- Clamps the inner rings of a router spindle's front bearings on the shaft, and is the first barrier against wood and aluminium dust.
- Datum: front face of the foremost inner ring, plus toward the tool.
- Shaft thread: M15 x 0.5, right-hand, from 0.9 to 13.5 mm.
- Inner ring: 15 mm bore, about 20.7 mm outside. The bearing's seal and outer ring stand still and must not be touched.
- Fixed nose cover round the nut: 19.6 mm bore up to 8.2 mm, then a recess 28.6 mm wide that flares to 30.1 mm at its front face, at 14 mm.
- Plunging sends 250 N through it into the rings.
- 24,000 rpm; no rubbing.
- It must come off for bearing changes.
- Quantity: 3,000 a year.

One piece does both jobs. The rear part is a 19 mm barrel that bears on the inner ring only and turns in the cover's bore with 0.3 mm of gap. From 8.5 mm on it widens to a 28 mm flinger that hides this gap from outside. Dust would have to get round the rim and then inward against the spin; the rim moves at 35 m/s and throws it forward out of the flare.

The thread runs the whole 13.5 mm, and the front face stays 0.5 mm inside the cover. Thread and clamping face are cut in one chucking, since a face out of square would bend the shaft as it tightens.

The flinger fills the recess and leaves no room for a hexagon, so two 2.5 mm holes, 3 mm deep on an 11 mm radius, take a pin spanner. Two opposite holes keep the balance. The steel is 42CrMo4, blackened, and threadlocker holds it.

The part in build123d (millimetres):

```python
"""Front locknut."""

from math import radians, tan
from build123d import *

EDGE = 0.3
FRONT_BORE = 15
INNER_LAND_D = 19
LOCKNUT_H = 13.5
FLINGER_D = 28
FLINGER_AT = 8.5
SPANNER_HOLE_D, SPANNER_HOLE_R, SPANNER_HOLE_H = 2.5, 11, 3
UP = (Align.CENTER, Align.CENTER, Align.MIN)


def barrel(d, start, end, mode=Mode.ADD):
    with Locations((0, 0, start)):
        Cylinder(d / 2, end - start, align=UP, mode=mode)


def bore(d, start, end):
    barrel(d, start, end, Mode.SUBTRACT)


def cone(d_start, d_end, start, end, mode=Mode.ADD):
    with Locations((0, 0, start)):
        Cone(d_start / 2, d_end / 2, end - start, align=UP, mode=mode)


def rims(piece, *places):
    """The circular edges about the axis at these (diameter, height)."""
    circles = piece.edges().filter_by(GeomType.CIRCLE)
    return [e for e in circles for d, z in places if abs(2 * e.radius - d) + (e.arc_center - Vector(0, 0, z)).length < 1e-3]


def blind_hole(d, depth, drill=None, drilled=None):
    """A hole down from the current places, ending in the drill's point; a tapped one goes on at its core size."""
    drill, drilled = drill or d, drilled or depth
    bore(d, -depth, 0)
    bore(drill, -drilled, 0)
    cone(0, drill, -drilled - drill / 2 / tan(radians(59)), -drilled, Mode.SUBTRACT)


with BuildPart() as nut:
    barrel(INNER_LAND_D, 0, LOCKNUT_H)
    barrel(FLINGER_D, FLINGER_AT, LOCKNUT_H)  # covers the gap in the nose cover from outside, and flings dust off
    bore(FRONT_BORE, 0, LOCKNUT_H)
    chamfer(rims(nut, (INNER_LAND_D, 0), (FLINGER_D, FLINGER_AT), (FLINGER_D, LOCKNUT_H)), EDGE)
    with Locations((0, 0, LOCKNUT_H)), PolarLocations(SPANNER_HOLE_R, 2):
        blind_hole(SPANNER_HOLE_D, SPANNER_HOLE_H)

result = nut.part
```
